One hand screw has to do two jobs on a bench machine, so that we stock a single type. We need 90 a year.

- Job one: it clamps a 6 mm thick strap through a 3.4 mm slot. The M3 thread below is a stainless steel insert, which starts 2.5 mm under the strap and is 6 mm long. The operator takes the screw out and puts it back for every part.
- Job two: it locks a camera slide. It runs in an M3 thread in the slide's aluminium side, and its tip presses a brass strip 10.2 mm below the surface with 100 N.
- Both are tightened with two fingers, without a tool.
- Clean indoor bench, with glue and alcohol about.

The slide sets the least length and the strap the rest. A 13 mm shank presses the brass strip with its head still 2.8 mm off the surface, so the tip always bears first. Through the strap it passes 6 + 2.5 mm and still engages 4.5 mm, one and a half diameters.

For 100 N on M3 the fingers give about 0.2 × 3 × 100 = 60 N mm. On a 7 mm grip that is 17 N at the rim, which two fingers manage.

It is turned in one piece from brass C360, which cuts freely and stands alcohol. Stainless 303 does too, but the thread under the strap is stainless, and alcohol washes off any grease: worked dry for every part, the two can gall and seize. Brass runs in stainless without seizing, and what wears is then the screw, which is easily replaced, and not the insert. 100 N on the 5 mm² of an M3 thread is 20 MPa, which brass bears easily. The head is 19 mm tall in three steps: a 5 mm neck that bears on both sides of the slot, a 6 mm collar, and the 7 mm grip, 9 mm long. The thread covers the lower 11 mm of the shank; its end is tapered to 2.4 mm, so it finds the hole when it is put back by hand.

CAD program (build123d, mm):

```python
"""Thumb screw."""

from types import SimpleNamespace as Sizes
from build123d import *

THUMB_SCREW = Sizes(long=13, thread=11, edge=0.4, steps=((5, 3), (6, 10), (7, 19)))  # brass C360, as it runs dry in a stainless thread; its grip is knurled


def turned(profile, axis=Axis.Z, mode=Mode.ADD):
    """A body of revolution from (diameter, place along the axis)."""
    plane = Plane.XZ if axis == Axis.Z else Plane.YX if axis == Axis.X else Plane.XY
    with BuildSketch(plane) as half:
        Polygon(*[(d / 2, at) for d, at in profile], align=None)
    revolve(half.sketch, axis, mode=mode)


s = THUMB_SCREW
(neck, a), (collar, b), (grip, top) = s.steps
with BuildPart() as screw:
    turned([(0, -s.long), (2.4, -s.long), (3, 0.3 - s.long), (3, 0), (neck, 0), (neck, a), (collar, a), (collar, b), (grip, b), (grip, top - s.edge), (grip - 2 * s.edge, top), (0, top)])

result = screw.part
```
